- Foot of a tie rod that steadies a forklift's mast head. It joins the rod's two ears to the chassis.
- Datum: its centre, on the chassis; v along the truck, u across, mm.
- Chassis: the upper edge of a plate 20 thick, running along v, with two M12 threads at v ±44.
- Ears, welded on top: each 12 thick and 60 long, centred on v 0, with 25.4 between them.
- A plastic hood surrounds it, with a window of 66 x 122, corners R8.
- The M12 socket heads are 18 across and must be reachable with the ears in place.
- Pull: 6 kN at most, mainly upward, on a pin through the ears 86 above the chassis. It leans 26° from square to the base, along v toward the mast.
- It stays in sight, indoors. Number a year: 300.

The ears fill v -30 to 30 and the screw heads begin at v 35, so a key fits with 5 mm to spare. Another 5 mm beyond the heads makes the base 116 long. At 60 wide it carries both ears, whose outer faces lie 49.4 apart, with 5 mm on each side for the weld. Length and width leave 3 mm to the hood's window all round.

Between ear and screw the pull bends it. The pull is 5.4 kN square to the base and 2.6 kN along it, so the screw away from the mast takes nearly all: 5.4 / 2 + 2.6 x 86 / 88 = 5.2 kN. 5.2 kN x 14 mm on a section of 60 x 15 makes 33 MPa. S355 at 15 mm is far from its limit, and stays flat when the ears are welded on.

The blank is laser-cut with R6 corners, and its two 13.5 mm holes are drilled. It is small enough to tumble, which breaks all its edges at once. Zinc plating suits a piece that shows and is handled at every tie rod setting.

The part in FreeCAD (millimetres):

```python
"""Clevis base."""

import FreeCAD as App
import Part
from FreeCAD import Vector

PASS = {3: 3.4, 4: 4.5, 5: 5.5, 6: 6.6, 8: 9, 10: 11, 12: 13.5, 16: 17.5, 20: 22}  # ISO 273 medium
CLEVIS_L = 116
CLEVIS_W = 60
CLEVIS_T = 15
CLEVIS_SCREWS = [(0, -44), (0, 44)]


def holes(points, d):
    return [Part.makeCylinder(d / 2, CLEVIS_T + 2, Vector(x, y, -1)) for x, y in points]


base = Part.makeBox(CLEVIS_W, CLEVIS_L, CLEVIS_T, Vector(-CLEVIS_W / 2, -CLEVIS_L / 2, 0))
corners = [e for e in base.Edges if abs(e.CenterOfMass.z - CLEVIS_T / 2) < 1e-6]
base = base.makeFillet(6, corners)
base = base.cut(holes(CLEVIS_SCREWS, PASS[12]))

result = base
Part.show(result)
```
